Needed: 2,000 a year of the plate from which a dry bath's heated pressure plate hangs. A spindle at its centre moves it 13 mm up and down.

With the spindle's axis as datum, the journal is 6 mm in diameter, with a 14 mm flange above the part and a clip whose top sits 2.3 mm below that flange. Four guide posts of 4.2 mm stand at 94 × 116 mm and must slide freely; round each, a 7 mm spring pushes up with at most 7.6 N, and a 9 mm washer rests on the top. The part slides in a pocket 171 mm long and 118.5 mm wide, narrowing to 117.9 mm at the top, and must not turn with the spindle. Screw heads of 5.5 mm hang from the pocket's roof at 94 × 64 mm. Under the part, a heater's lead patch, 14 mm wide, stands 27 mm left of centre from 0 to 30 mm to the rear; it can rise 1 mm into the part's underside, and its leads run on rearward and up through the part, to an opening in the pocket's roof 12 mm wide and from 32 to 68 mm to the rear. When the pressure plate has risen 3.5 mm toward the part, its two upturned lips, 116 mm over their outer faces, meet the part's underside along both sides. The spindle can then press with up to 60 N, at which the bath's lid lifts. It gets warm, below 110 °C.

Four springs press near the corners and the spindle holds the middle, so this is a plate in bending. Two springs at 58 mm give 15 × 58 = 870 N mm. At the centre, bore and lead slot leave 93 mm of width, and with 2 mm of aluminium that is 14 MPa, far below yield. Once the lips meet the underside, the spindle can press with 60 N; even if all of it came at the part's two ends, 30 × 70 = 2100 N mm would give 34 MPa, still far below yield. The thickness also leaves 0.3 mm of play over the clip.

I cut it by laser from 5052 sheet and deburr it. It stays flat and needs no tool.

The width of 117.4 mm leaves a quarter of a millimetre per side where the pocket is narrowest, so the pocket's walls keep it from turning. At 140 mm long it is well clear of the ends.

The bore is 6.3 mm for the journal, and the post holes are 4.7 mm for sliding. Holes of 8 mm clear the screw heads. A slot of 18 × 66 mm takes the heater's patch when the plate rises, and lets the leads through to the roof.

The part in build123d (millimetres):

```python
"""Carrier."""

from build123d import *

CABLE_X = -27
CARRIER = (117.4, 140, 2)
POST_PITCH = (94, 116)
SKIRT_PITCH = (94, 64)
MAT_PATCH = (14, 30, 6)
JOURNAL = (6, 4.2)
CLINCH_HOLE = 4.2  # diameter of the guide posts, which slide through this part


def grid(pitch, at=(0, 0)):
    return [(at[0] + i * pitch[0] / 2, at[1] + j * pitch[1] / 2) for i in (-1, 1) for j in (-1, 1)]


def carrier_plan():
    with BuildSketch() as plan:
        RectangleRounded(*CARRIER[:2], 3)
        Circle(JOURNAL[0] / 2 + 0.15, mode=Mode.SUBTRACT)
        with Locations(*grid(POST_PITCH)):
            Circle(CLINCH_HOLE / 2 + 0.25, mode=Mode.SUBTRACT)
        with Locations(*grid(SKIRT_PITCH)):
            Circle(4, mode=Mode.SUBTRACT)
        with Locations((CABLE_X, 30)):  # for the mat's patch and leads
            RectangleRounded(MAT_PATCH[0] + 4, 66, 3, mode=Mode.SUBTRACT)
    return plan.sketch


with BuildPart() as carrier:
    with BuildSketch():
        add(carrier_plan())
    extrude(amount=CARRIER[2])

result = carrier.part
```
